A friction hinge holds the lid of our thermal cycler at any angle. At each end, disc springs press the lid's cheek between two nylon washers. We need a piece between the outer nylon and the springs, two per instrument, 3,000 a year.

It must not turn. If it did, the springs would rub and the hinge screw could work loose.

- Hinge screw: 5.96 mm shoulder through the middle.
- Nylon washer: 12 mm outside, on the inner face.
- Disc springs: 12.5 mm outside, on the outer face, 510 N.
- A fixed 4 mm stop pin stands 10 mm from the axis, parallel to it, and ends 2.3 mm beyond the nylon.
- Friction of the whole hinge is about 2.2 N m, shared by four nylon faces.

The stop pin is already there, so the washer gets a tab with an eye that fits over it. One nylon face drags with 2.2 / 4 = 0.55 N m. At 10 mm from the axis that is 55 N on the pin, or 55 / (4 x 2) = 7 MPa in the eye.

The disc is 14 mm across, so nylon and springs both bear on it fully. The 6.2 mm hole clears the screw's shoulder, and the 4.25 mm eye leaves 0.25 mm of play on the pin, so the washer can still slide along both as the springs press. Two millimetres of steel remain round the eye. At 2 mm thick the washer sits on the pin over its whole thickness, since the pin ends 2.3 mm beyond the nylon.

It is laser cut from S355 sheet, which needs no tool for 3,000 a year. Tumbling removes the burr, which would otherwise cut into the nylon, and zinc keeps rust off the rubbing face.

CAD program (build123d, mm):

```python
"""Hinge washer. Its tab sits on the stop pin, so that the lid slips on the nylon, and neither the disc springs nor the hinge pin's thread carry torque"""

import math
from build123d import *

SHEET = 2
STOP_D = 4
STOP_R = 10
STOP_ANGLE = -60


def polar(r, angle):
    return r * math.cos(math.radians(angle)), r * math.sin(math.radians(angle))


stop, eye = polar(STOP_R, STOP_ANGLE), STOP_D + 0.25
with BuildPart() as p:
    with BuildSketch():
        Circle(7)
        with PolarLocations(STOP_R / 2, 1, STOP_ANGLE):
            SlotCenterToCenter(STOP_R, eye + 2 * SHEET)
        Circle(3.1, mode=Mode.SUBTRACT)
        with Locations(stop):
            Circle(eye / 2, mode=Mode.SUBTRACT)
    extrude(amount=SHEET)

result = p.part
```
